This housing carries the two front bearings of a router spindle, with 427 N sideways and 790 N of rearward thrust, and has to come out when they are renewed. From the body's front face, the bearings, 55 mm outside with a spacer between, reach from 45 mm ahead to 1 mm behind, and a nose cap sits 48 mm ahead with six M4 screws on a 63 mm circle; the body offers a 78 mm bore, free to 32 mm, six M5 threads on an 89 mm circle, and water ports above and below at 11 mm. Water, tested at 5 bar, crosses from the upper port to the lower without reaching the winding behind, air enters by an R1/8 fitting and goes on to the cap at the top of the 63 mm circle, the outside is flush with a 105 mm jacket, and 1,500 are made a year.

Water runs round the spigot all day, so the housing is turned from stainless 304. Bearing bore, shoulder and spigot are ground in one holding, which sets the bearings in line with the body. The shoulder's opening is 50 mm, so it carries only the outer ring: 790 N / 360 mm² = 2.2 MPa inside the ring's chamfer.

The spigot is 77.95 mm across and 28 mm long. A groove 5 mm wide joins the two water ports, with an O-ring on each side. Their 2 mm cord has (78 − 75) / 2 = 1.5 mm of room, a 25% squeeze. Water that passes the inner ring enters a drain groove and leaves through a weep hole in the flange's rim, where it can be seen. A third ring keeps it from the winding, together with an M4 × 4 set screw, sealed into the drain drilling's mouth at the spigot's rear end.

Two tapped holes in the flange take jacking screws that push the housing out. Air passes from the side port through a 2.5 mm drilling to the front face.

The model, in CadQuery:

```python
"""Front housing.

z runs rearward from the nose cap's joint, so the body's front face is at z = 48; x points up.
Names ending in _X are stations behind the shaft's nose.
"""

from math import cos, radians, sin, tan
import cadquery as cq

SMALL_EDGE = 0.3
RELIEF_W, RELIEF_DEPTH = 2, 0.5  # grinding reliefs
BEARING_PLAY = 0.01
SPIGOT_PLAY = 0.05  # the body's anodising and the sleeve's grip each take 0.02 of it
PITCH = {3: 0.5, 4: 0.7, 5: 0.8, 8: 1.25}
CORE = {3: 2.5, 4: 3.3, 5: 4.2, 8: 6.8}
CLEAR = {3: 3.4, 4: 4.5, 5: 5.5}
COUNTERBORE = {4: 7.5, 5: 9.5}
TAP_ROOM = 3
DRILL_POINT = 140
JACKET_D = 105
CAP_X = 30.5
CAP_L = 15.5
CAP_EDGE = 0.8
NOSE_D, NOSE_L, FLANGE_L = 77, 37, 11
HOUSING_X = CAP_X + CAP_L
SPIGOT_Z = NOSE_L + FLANGE_L
FRONT_D = 55
FRONT_W = 13
SPACER_L = 20
SHOULDER_D = 50
CAP_SPIGOT_L = 3
FRONT_X = HOUSING_X + CAP_SPIGOT_L
COLLAR_X = FRONT_X + 2 * FRONT_W + SPACER_L
SHOULDER_Z = COLLAR_X - HOUSING_X
AIR_D = 2.5
AIR_SEAL_SEAT = (5.2, 0.8)
AIR_PORT_Z, AIR_PORT_TAP, AIR_PORT_DEPTH = 29, 8.4, 9.8
SPIGOT_D = 78
SPIGOT_L = 28
WATER_RING_Z = 11
WATER_RING_D = 72
WATER_RING_W = 5
SEAL_GROOVE_W = 2.7
SPIGOT_GROOVE_D = 75
SPIGOT_SEALS_Z = (4.5, 17, 25)
WEEP_Z, WEEP_GROOVE_D, WEEP_GROOVE_W, WEEP_D, WEEP_OUTLET_Z = 21, 76, 3, 2.5, 44
WEEP_CIRCLE = (63, 1, 180)
WEEP_L = 33
WEEP_PLUG = 4
WEEP_PLUG_TAP = 5.5
PIPE_D = 9.73
PIPE_CORE = 8.8
WEEP_MOUTHS = (WEEP_GROOVE_D, SPIGOT_Z + WEEP_Z), (JACKET_D, WEEP_OUTLET_Z)
CAP_CIRCLE = (63, 6, 30)
CAP_SCREW = 4
CAP_TAP = 10.5
FLANGE_CIRCLE = (89, 6, 30)
BODY_SCREW = 5
FLANGE_SINK = 5.5
JACK_CIRCLE = (FLANGE_CIRCLE[0], 2, 60)
AIR_CIRCLE = (CAP_CIRCLE[0], 1, 0)


def turned(*corners):
    """Solid of revolution with its half section through (diameter, z) corners."""
    return (
        cq.Workplane("XZ")
        .polyline([(d / 2, z) for d, z in corners])
        .close()
        .revolve(360, (0, 0, 0), (0, 1, 0))
    )


def stepped(start, *steps):
    """A row of cylinders, each given as (diameter, z of its end)."""
    corners = [(0, start)]
    z = start
    for d, end_z in steps:
        corners += [(d, z), (d, end_z)]
        z = end_z
    return turned(*corners, (0, z))


def band(bore, d, z, width):
    return cq.Workplane("XY", origin=(0, 0, z)).circle(d / 2).circle(bore / 2).extrude(width)


def rims(piece, *circles):
    """The circular edges at each (diameter, z)."""
    return piece.edges("%CIRCLE").filter(
        lambda e: any(abs(2 * e.radius() - d) < 0.1 and abs(e.Center().z - z) < 0.01 for d, z in circles)
    )


def circle(pcd, count, start=0):
    """Arguments of polarArray for a hole circle."""
    return pcd / 2, start, 360, count


def front(z=0):
    """A face that looks toward the nose."""
    return cq.Workplane(cq.Plane((0, 0, z), (1, 0, 0), (0, 0, -1)))


def radial(r, z, angle=0):
    """A face that looks away from the axis."""
    x, y = cos(radians(angle)), sin(radians(angle))
    return cq.Workplane(cq.Plane((r * x, r * y, z), (0, 0, -1), (x, y, 0))).pushPoints([(0, 0)])


def on_front(pattern, z=0):
    return front(z).polarArray(*circle(*pattern))


def on_back(pattern, z):
    return cq.Workplane("XY", origin=(0, 0, z)).polarArray(*circle(*pattern))


def drill(places, d, depth, thread=None, thread_l=0, point=DRILL_POINT):
    """Blind holes with the drill's point, tapped at the mouth if a thread is given."""
    mouth = [(thread, 0), (thread, -thread_l), (d, -thread_l)] if thread else [(d, 0)]
    tool = turned((0, 0), *mouth, (d, -depth), (0, -depth - d / 2 / tan(radians(point / 2)))).val()
    return places.eachpoint(lambda loc: tool.moved(loc), useLocalCoordinates=True)


def tap(places, size, depth):
    return drill(places, CORE[size], depth + TAP_ROOM * PITCH[size], size, depth)


end = SPIGOT_Z + SPIGOT_L
housing = stepped(0, (NOSE_D, NOSE_L), (JACKET_D, SPIGOT_Z), (SPIGOT_D - SPIGOT_PLAY, end))
housing = housing.cut(
    stepped(0, (FRONT_D + BEARING_PLAY, SHOULDER_Z - RELIEF_W), (FRONT_D + 2 * RELIEF_DEPTH, SHOULDER_Z),
            (SHOULDER_D, end))
)
housing = rims(housing, (NOSE_D, 0), (JACKET_D, NOSE_L), (SPIGOT_D, end)).chamfer(CAP_EDGE)
housing = rims(housing, (FRONT_D, 0), (JACKET_D, SPIGOT_Z)).chamfer(SMALL_EDGE)

housing = housing.cut(band(WATER_RING_D, JACKET_D, SPIGOT_Z + WATER_RING_Z - WATER_RING_W / 2, WATER_RING_W))
for z in SPIGOT_SEALS_Z:
    housing = housing.cut(band(SPIGOT_GROOVE_D, JACKET_D, SPIGOT_Z + z - SEAL_GROOVE_W / 2, SEAL_GROOVE_W))
housing = housing.cut(band(WEEP_GROOVE_D, JACKET_D, SPIGOT_Z + WEEP_Z - WEEP_GROOVE_W / 2, WEEP_GROOVE_W))

housing = housing.cut(drill(on_back(WEEP_CIRCLE, end), CORE[WEEP_PLUG], WEEP_L, WEEP_PLUG, WEEP_PLUG_TAP))
for d, z in WEEP_MOUTHS:
    housing = housing.cut(drill(radial(d / 2, z, WEEP_CIRCLE[2]), WEEP_D, (d - WEEP_CIRCLE[0]) / 2))

housing = (
    housing.copyWorkplane(front(NOSE_L))
    .polarArray(*circle(*FLANGE_CIRCLE))
    .cboreHole(CLEAR[BODY_SCREW], COUNTERBORE[BODY_SCREW], FLANGE_SINK)
)
housing = (  # tapped for jacking screws
    housing.copyWorkplane(cq.Workplane("XY", origin=(0, 0, SPIGOT_Z)))
    .polarArray(*circle(*JACK_CIRCLE))
    .hole(BODY_SCREW)
)
housing = housing.cut(tap(on_front(CAP_CIRCLE), CAP_SCREW, CAP_TAP))
housing = housing.cut(drill(on_front(AIR_CIRCLE), AIR_D, AIR_PORT_Z - AIR_D))
housing = housing.copyWorkplane(front()).polarArray(*circle(*AIR_CIRCLE)).hole(*AIR_SEAL_SEAT)
housing = (  # air port, Rp1/8 to ISO 7
    housing.copyWorkplane(radial(NOSE_D / 2, AIR_PORT_Z))
    .pushPoints([(0, 0)])
    .cboreHole(PIPE_CORE, PIPE_D, AIR_PORT_TAP, AIR_PORT_DEPTH)
)

result = housing
```
